- Energy store of a server power module's mains side. When the mains drops out it must supply 505 W for 18 ms, while its voltage falls from 396 V to no less than 321 V.
- It stands on a 1.6 mm board and is soldered from below; leads may show 1.5 mm underneath.
- Room, in mm from the midpoint between its two leads: 14 to either side, 60 toward the module's front, 5 toward the rear, and 32 above the board. Thin low-voltage cables run across the top and need about 3 of that height.
- Air around it up to 60 °C, running day and night.
- One per module, 30,000 a year.

The energy sets the value: 2 × 505 × 0.018 / (396² − 321²) = 338 µF. The next size I can use is 390 µF, which lasts 21 ms. A sample more than about 13% low would miss the 18 ms, so the tolerance has to be agreed with the supplier.

An aluminium electrolytic is the only sensible store of this size. I buy one rated 450 V, 54 V above the working voltage, and 105 °C, for life in warm air.

The can is 25 across and 50 long. Upright it would be far over the 32 allowed, so it lies on the board and reaches 25, which leaves the cables their space. Its leads come out of the rear end at mid-height, 12.5 up, and bend down into the board 10 apart. They are 1.2 thick and cannot hold 38 g against shaking by themselves, so the can also needs fixing along its length.

The model, in CadQuery:

```python
"""Bulk capacitor. Lies on the board, its leads bent down."""

import cadquery as cq

BOARD_T = 1.6
LEADS = 1.5
PARTS = {
    "C1": ((26, 143), 1.2, [(5, 0), (-5, 0)]),
}


def leads(reference, height):
    """A part's leads, from under the board to so high above it."""
    _, lead, pins = PARTS[reference]
    return (
        cq.Workplane("XY", origin=(0, 0, -BOARD_T - LEADS))
        .pushPoints(pins)
        .circle(lead / 2)
        .extrude(height + BOARD_T + LEADS)
    )


can = (
    cq.Workplane("XZ", origin=(0, -3, 12.5))
    .circle(12.5)
    .extrude(50)
    .edges("%CIRCLE")
    .fillet(1)
)
bends = (
    cq.Workplane("XY", origin=(0, -1.5, 12.5))
    .pushPoints([(x, 0) for x, _ in PARTS["C1"][2]])
    .box(1.4, 4.4, 1.4)
)

result = can.union(leads("C1", 12.5)).union(bends)
```
